A clear guard door is held shut by a magnet, 8 mm in diameter and 3 mm thick, that pulls about 16 N. Design the piece that carries this magnet and stops the door.

It sits on the inner side of the door's left jamb. Let x = 0 be that side face, y = 0 the inner face of the shut door with y pointing into the guard, and z = 0 the magnet's height. The door carries a flat steel strike, 1.5 mm thick, from x = 4 to 38 and 30 mm high. Its nuts begin at x = 28.8 and stand 4 mm behind it. The jamb's face ends at y = 10. Two M3 screws come through the jamb at y = 5.5, z = ±9, and stand out 5 mm.

People let the door swing shut all day, and everything here is wiped with 70% ethanol. One per tower, 150 a year.

This is a plain block, 25 x 20 x 30 mm, sawn from 6061-T6 bar, then drilled, tapped, tumbled and anodised. Nothing in its job asks for a more complicated shape.

Its front face stands at y = 1.5, where the strike arrives, so the door stops flat against the block. The magnet is glued into a pocket 8.1 mm wide and 3.2 mm deep. It ends flush with the face and touches the strike without taking the whole blow. In a pocket only as deep as the magnet, the glue under it and a magnet up to 0.1 mm over size make it stand out by 0.1 to 0.2 mm, and the brittle magnet meets the strike first. The extra 0.2 mm has room for both. While the glue sets, the block lies face down on a flat, waxed steel plate, to which the magnet pulls itself flush.

The magnet's middle is at x = 12.5, where the strike covers it completely. The block ends at x = 25, 3.8 mm before the strike's nuts.

The jamb overlaps the block by only 8.5 mm, so the two M3 threads lie 4 mm behind the front face, near the middle of that strip. They are 18 mm apart, above and below the magnet, and stop the block from turning. They are 7 mm deep for screws that enter 5 mm.

CAD program (CadQuery, mm):

```python
"""Keeper. Its front face is at y = 0 here, which is y = 1.5 in the brief; x and z are the same."""

import cadquery as cq

PITCH = {3: 0.5, 4: 0.7, 5: 0.8, 6: 1, 8: 1, 10: 1.5}  # M8 is the fine thread
SHEET = 1.5
GUARD_L = 386
PANE = 5
GY = GUARD_L / 2
KEEPER = (25, 20, 30)
KEEPER_PITCH = 18
KEEPER_SCREW_Y = 10.5 - GY
GUARD_MAGNET = (8, 3)
KEEPER_ZS = (-KEEPER_PITCH / 2, KEEPER_PITCH / 2)


def tap(wp, m, depth):
    """Blind thread; the core hole goes three pitches deeper."""
    return wp.cboreHole(m - PITCH[m], m, depth, depth + 3 * PITCH[m])


keeper = cq.Workplane("XY").box(*KEEPER, centered=(False, False, True))
keeper = tap(
    keeper.faces("<X")
    .workplane(origin=(0, KEEPER_SCREW_Y + GY - PANE - SHEET, 0))
    .pushPoints([(0, z) for z in KEEPER_ZS]),
    3,
    7,
)
keeper = (
    keeper.faces("<Y")
    .workplane(origin=(KEEPER[0] / 2, 0, 0))
    .hole(GUARD_MAGNET[0] + 0.1, GUARD_MAGNET[1] + 0.2)  # room for glue behind the magnet, which is set flush
)

result = keeper
```
